Three flexible leads, 10, 6 and 4 mm thick, link a lifting plate to the fixed part of a robot. They lie side by side and rise and fall with every lift. Something must keep them in their lane where they pass over a flat guard of 2 mm steel sheet.

Design one side wall of that lane; two stand face to face, 41 mm apart, so 800 a year. Heights count from the guard's top. At this place the leads' centres move between 36 and about 60 mm. With the lift down, the moving plate's underside is at 71 mm. Outside the lane 20 mm of the guard is free, over a length of 40 mm. The leads only brush against the wall, but they do so for years, in light grease and dust.

The wall is 63 mm high, so the leads' centres stay below its top even with the lift up, and no lead slips over. That still leaves 8 mm under the lowered plate.

It carries almost nothing. A plain angle of 2 mm DC01 sheet, laser-cut and bent once, is enough and matches the guard's thickness for spot welding. The 18 mm foot points away from the leads, so the lane side is one smooth face with no edge at the bottom. The length of 36 mm guides the leads without hiding them.

Both top corners are rounded to 8 mm, because a lead that rides up would rub there first. The blank is tumbled to take off the laser's burr. It is zinc-plated after welding, together with the guard, so no bare weld is left. The same piece turned round makes the other side.

The model, in build123d:

```python
"""Lead fence."""

from functools import cache
from build123d import *

FENCE_L = 36
FENCE_H = 63
FENCE_FOOT = 18
FENCE_T = 2


def bent(points, t):
    """The section of a strip along this centre line, bent with an inside radius of its thickness."""
    with BuildSketch() as strip:
        with BuildLine():
            FilletPolyline(*points, radius=1.5 * t)
        trace(line_width=t)
    return strip.sketch


@cache
def make_lead_fence():
    """Two of these keep the lift's leads in their lane as they rise and fall; the leads run on its +y side."""
    t = FENCE_T
    with BuildPart() as fence:
        extrude(Plane.YZ * bent([(-FENCE_FOOT, t / 2), (-t / 2, t / 2), (-t / 2, FENCE_H)], t), FENCE_L / 2, both=True)
        fillet(fence.edges().filter_by(Axis.Y).group_by(Axis.Z)[-1], 8)
    return fence.part


result = make_lead_fence()
```
